In a lifting arm, the rod eye of an air cylinder sits on a pin between two steel plates that are much farther apart than the eye is wide. One of these parts on each side keeps the eye central.

- Pin: 30 mm across, and 1 mm shorter than the distance over the plates' outer faces; a cap screwed to each end fixes it to the plates.
- Plates: inner faces 100 mm apart.
- Eye: the ring on the pin is 43 mm wide and 44 mm across its end faces; the rest of the eye tilts slightly round it.
- The cylinder's pull goes from eye to pin and not through this part; it sees light side thrust as the eye swings, and the clamping of the pin's caps, whose M8 screws draw the plates in on spacers and ring with 30 kN at most.
- It must slip in by hand together with the eye, before the pin.
- Two cylinders per arm: 600 pieces a year, indoors, lightly greased.

Each side has (100 − 43)/2 = 28.5 mm to fill. The sleeve is 28.4 mm long, so eye and spacers slide in by hand, yet at the nominal gap there is only 0.2 mm of play in all. The pin's caps take that up as they draw the plates in, and clamp the stack. Between its chamfers the end face has 425 mm², so 30 kN presses on it with 71 N/mm², which C45 bears easily.

The bore is 30.3 mm. The pin has to pass plates, spacers and eye in one push, and the spacer needs no accurate fit because it carries no radial load.

The outside is 40 mm, inside the 44 mm face of the eye's ring, so it bears on that ring alone and leaves the tilting part free. The wall of nearly 5 mm gives a broad end face.

It is turned from C45 tube and blackened. Half-millimetre chamfers at both ends lead the pin in and leave no burr against the eye.

The part in FreeCAD (millimetres):

```python
"""Eye spacer."""

import FreeCAD as App
import Part
from FreeCAD import Vector

LEAD_IN = 1
ARM_W = 100
ROD_PIN_D = 30
ROD_SPACER_D = 40
SLEEVE_PLAY = 0.3
EYE_PLAY = 0.1
EYE_W = 43


def round_bar(d, z0, z1):
    return Part.makeCylinder(d / 2, z1 - z0, Vector(0, 0, z0))


outer = ROD_SPACER_D
inner = ROD_PIN_D + SLEEVE_PLAY
length = (ARM_W - EYE_W) / 2 - EYE_PLAY
edge = LEAD_IN / 2

ring = round_bar(outer, 0, length).cut(round_bar(inner, -1, length + 1))
if edge:
    ring = ring.makeChamfer(edge, [e for e in ring.Edges if isinstance(e.Curve, Part.Circle)])

result = ring
Part.show(result)
```
